Needed: the rear wall of a sealed motor, which also carries the driver board. z runs rearward from its front joint face; angles run clockwise from +x, seen from the front.

- A housing with a 108 mm bore, 2.7 deep, lies in front, with a 108 × 1 O-ring in its mouth; 3 mm dowel at 270° on 118 mm.
- On 118 mm: eight M4 × 10 screws hold it, 26° either side of 0, 90, 180 and 270°. Eight M4 screws deeper down must stay reachable at 18°. All sixteen heads are 5.5 mm.
- Bearing 37 × 7 slides at z = -0.8 to 6.2; a 1.5 mm high spring behind pushes with 200 N.
- Rotor disc: 100 mm, bore 43, back at z = 5.7. Encoder disc on the same shaft: 30 mm, z = 7.3 to 8.8.
- A cap, bore 96, seals on z = 8; six M2.5 on 106 mm, from 30°.
- Board underside at z = 10.2, 1.6 thick; four M2 × 5 on 87 mm at ±45 and ±118°. Transistors lie along x = -26, y = ±32; one gives 37 W for a second.
- A plug fin, radius 50.6 to 52.8, 25.6° wide, passes at 180°.
- 1,200 a year.

One wall has to clear a spinning disc on one side and draw heat from a board on the other. Aluminium 7075-T6 conducts well and suits turning, so spigot and bearing seat are cut in one chucking and run true to each other.

The rotor's room is milled to z = 6.5, which leaves 0.8 mm to the disc and a floor of 2.2 mm, or 1.5 mm outside the cap's step. Under the transistors a land 16 mm wide rises to z = 9.45. That leaves 0.75 mm for a soft thermal pad. Four 6 mm bosses carry the board at z = 10.2. Their threads break through into the rotor's room, so the screws must be no longer than 5 mm: they end 1.1 mm from the disc.

The bearing's seat is 37.02 mm, so the outer ring can slide. A shoulder at z = 7.7 backs the spring.

Eight 5.7 mm ports let a key and the screws through to the deeper row. The shield's own heads sink 5.5 mm, which leaves 2.5 mm under them. A curved slot 3 mm wide passes the fin, and a low 95.9 mm step centres the cap.

The part in build123d (millimetres):

```python
"""End shield."""

import math
from collections import namedtuple
from build123d import *

Holes = namedtuple("Holes", "kind d pcd angles depth head sink", defaults=(None, None, None))


def spaced(count, first=0):
    return tuple(first + 360 / count * k for k in range(count))


def paired(centres, *offsets):
    return tuple(c + side * o for c in centres for o in offsets for side in (-1, 1))


def polar(r, angle):
    return r * math.cos(math.radians(angle)), r * math.sin(math.radians(angle))


EDGE, LEAD, MOUTH = 0.3, 0.5, 0.2  # broken edge, lead-in, chamfer of a hole
FINE_SLIP = 0.02
PILOT_SLIP = 0.03
PITCH = {2: 0.4, 2.5: 0.45, 3: 0.5, 4: 0.7}
DRILL_POINT = 140
OUTER_D = 125
COLLAR_L, GEAR_L, BULK_L, STATOR_L, SHIELD_L = 24, 36, 12.5, 17.5, 8
CHANNEL_L = 10  # how far the housing in front is cut away, from its own front face, ahead of the shield's screws
Z_BULK = GEAR_L
Z_STATOR = Z_BULK + BULK_L
Z_SHIELD = Z_STATOR + STATOR_L
LUGS = spaced(4)
LUG_PCD = 118
TIE_ANGLES, SHIELD_ANGLES = paired(LUGS, 18), paired(LUGS, 26)
TIE_SCREW_L, SHIELD_SCREW_L = 35, 10  # both end flush with the face that they come out of
TIE_HOLES = Holes("drill", 4.3, LUG_PCD, TIE_ANGLES)
TIE_SEATS = TIE_HOLES._replace(head=(5.7, Z_SHIELD - COLLAR_L - TIE_SCREW_L))
SHIELD_SEATS = Holes("drill", 4.3, LUG_PCD, SHIELD_ANGLES, head=(5.7, SHIELD_L + STATOR_L - CHANNEL_L - SHIELD_SCREW_L))
TIE_PORTS = Holes("drill", TIE_SEATS.head[0], LUG_PCD, TIE_ANGLES)
BULK_DOWEL, STATOR_DOWEL, SHIELD_DOWEL = (Holes("ream", 3, LUG_PCD, (a,), 4.5) for a in (270, 90, 270))  # one in front of each section
SPIGOT_D = 108
SPIGOT_BORE = 106
SPIGOT_L = 2.5
PILOT_D = SPIGOT_D - PILOT_SLIP
B6805 = (25, 37, 7, 28.8)
REAR_SEAT_D = B6805[1] + FINE_SLIP
WAVE_H = 1.5
AIR_GAP = 0.7
ROTOR_GAP = 0.8
MAGNET_T = 2.5
MAGNET_SINK = 0.5
DISC_D = 100
DISC_T = 3
Z_DISC = Z_STATOR - AIR_GAP - MAGNET_T + MAGNET_SINK - DISC_T
Z_MID = Z_STATOR + STATOR_L / 2
Z_REAR_BEARING = 65.2
BEARING_HUB_D = 42
SHIELD_ROOM_D, SHIELD_HOLE_D, SHIELD_HUB_Z = DISC_D + 1.4, 32, 0.5
SHIELD_FLOOR = 2 * Z_MID - Z_DISC + ROTOR_GAP - Z_SHIELD
LEAD_SLOT_W, LEAD_SLOT_ARC = 3, 24
LEAD_SLOT_R = (SPIGOT_BORE - LEAD_SLOT_W) / 2
Z_REAR_END = Z_REAR_BEARING + B6805[2]
CAP_ROOM_D = 96
CAP_PCD = 106
CAP_HOLES = Holes("drill", 2.7, CAP_PCD, spaced(6, 30))
CAP_THREADS = Holes("tap", 2.5, CAP_PCD, CAP_HOLES.angles, 5)
CAP_PILOT_H, BOSS_D, BOSS_H = 0.7, 6, 2.2
BOARD_HOLES = Holes("drill", 2.2, 87, paired((0,), 45, 118))
BOARD_THREADS = Holes("tap", 2, BOARD_HOLES.pcd, BOARD_HOLES.angles)
FET_X = -26
PAD_W = 14
PAD_ROOM = 0.75
LAND_X0, LAND_X1, LAND_H = FET_X - PAD_W / 2, -17, BOSS_H - PAD_ROOM
WAVE_SEAT = Z_REAR_END + WAVE_H - Z_SHIELD
END_SHIELD = [(PILOT_D, -SPIGOT_L, EDGE), (PILOT_D, 0), (OUTER_D, 0, EDGE), (OUTER_D, SHIELD_L, EDGE),
              (CAP_ROOM_D - 0.1, SHIELD_L), (CAP_ROOM_D - 0.1, SHIELD_L + BOSS_H), (SHIELD_HOLE_D, SHIELD_L + BOSS_H),
              (SHIELD_HOLE_D, WAVE_SEAT), (REAR_SEAT_D, WAVE_SEAT), (REAR_SEAT_D, SHIELD_HUB_Z, LEAD),
              (SHIELD_ROOM_D, SHIELD_HUB_Z), (SHIELD_ROOM_D, 0), (SPIGOT_BORE, 0), (SPIGOT_BORE, -SPIGOT_L, EDGE)]


def corners(section):
    """The section's (radius, z) points, with its chamfers."""
    points, out = [Vector(p[0] / 2, p[1]) for p in section], []
    for k, (p, given) in enumerate(zip(points, section)):
        beside = (points[k - 1], points[(k + 1) % len(points)])
        out += [p + (q - p).normalized() * given[2] for q in beside] if len(given) > 2 else [p]
    return [(p.X, p.Y) for p in out]


def half_section(section, rounded=(), radius=0):
    with BuildSketch(Plane.XZ) as sketch:
        with BuildLine():
            Polyline(corners(section), close=True)
        make_face()
        for d, z in rounded:
            fillet(sketch.vertices().sort_by_distance((d / 2, z))[0], radius)
    return sketch.sketch


def at_depth(sketch, z):
    return sketch.moved(Location((0, 0, z)))


def ring(outside, bore):
    with BuildSketch() as sketch:
        Circle(outside / 2)
        Circle(bore / 2, mode=Mode.SUBTRACT)
    return sketch.sketch


def core_depth(h):
    """How deep a blind hole's drill goes at full diameter."""
    return h.depth + {"tap": 2 * PITCH.get(h.d, 0), "ream": 0.6}.get(h.kind, 0)


def holes(h, z, way, through=None):
    """The cutters of a circle of holes that enters a face at z, toward the back (way 1) or the front (-1)."""
    if h.head:
        section = [(h.sink, 0), (h.head[0], (h.sink - h.head[0]) / 2)] if h.sink else [(h.head[0], 0)]
        section += [h.head, (h.d, h.head[1])]
    else:
        mouth = h.sink or h.d + 2 * MOUTH
        section = [(mouth, 0), (h.d, (mouth - h.d) / 2)]
    if h.depth is None or h.kind == "flat":
        section += [(h.d, h.depth or through), (0, h.depth or through)]
    else:
        core = h.d - {"tap": PITCH.get(h.d), "ream": 0.1}.get(h.kind, 0)
        point = core / 2 / math.tan(math.radians(DRILL_POINT / 2))
        section += [(h.d, h.depth), (core, h.depth)] * (core < h.d) + [(core, core_depth(h)), (0, core_depth(h) + point)]
    with BuildPart() as cutter:
        revolve(half_section([(0, -1), (section[0][0], -1), *section]), Axis.Z)
    return [cutter.part.moved(Location((*polar(h.pcd / 2, a), z), (0 if way > 0 else 180, 0, 0))) for a in h.angles]


def lead_arc():
    return Wire([Edge.make_circle(LEAD_SLOT_R, start_angle=180 - LEAD_SLOT_ARC / 2, end_angle=180 + LEAD_SLOT_ARC / 2)])


def lead_slot():
    with BuildSketch() as sketch:
        SlotArc(lead_arc(), LEAD_SLOT_W)
    return sketch.sketch


def boss_field():
    """The end shield's back, but for the board's bosses."""
    with BuildSketch() as sketch:
        Circle(OUTER_D / 2)
        add([boss().rotate(Axis.Z, a) for a in BOARD_THREADS.angles], mode=Mode.SUBTRACT)
    return sketch.sketch


def beside_land():
    """The same, on either side of the land for the thermal pad."""
    with BuildSketch() as sketch:
        add(boss_field())
        with Locations((LAND_X0, 0)):
            Rectangle(LAND_X1 - LAND_X0, OUTER_D, align=(Align.MIN, Align.CENTER), mode=Mode.SUBTRACT)
    return sketch.sketch


boss = lambda: dots([((BOARD_THREADS.pcd / 2, 0), BOSS_D)])


def dots(pins, play=0):
    with BuildSketch() as sketch:
        for at, d in pins:
            with Locations(at):
                Circle((d + play) / 2)
    return sketch.sketch


with BuildPart() as part:
    revolve(half_section(END_SHIELD), Axis.Z)
    extrude(ring(SHIELD_ROOM_D, BEARING_HUB_D), SHIELD_FLOOR, mode=Mode.SUBTRACT)  # room of the rear rotor
    extrude(at_depth(boss_field(), SHIELD_L + LAND_H), BOSS_H, mode=Mode.SUBTRACT)
    extrude(at_depth(beside_land(), SHIELD_L + CAP_PILOT_H), BOSS_H, mode=Mode.SUBTRACT)
    extrude(lead_slot(), SHIELD_L, mode=Mode.SUBTRACT)
    add(holes(TIE_PORTS, SHIELD_L, -1, SHIELD_L), mode=Mode.SUBTRACT)
    add(holes(SHIELD_SEATS, SHIELD_L, -1, SHIELD_L) + holes(CAP_THREADS, SHIELD_L, -1) + holes(SHIELD_DOWEL, 0, 1), mode=Mode.SUBTRACT)
    add(holes(BOARD_THREADS, SHIELD_L + BOSS_H, -1, SHIELD_L + BOSS_H - SHIELD_FLOOR), mode=Mode.SUBTRACT)

result = part.part
```
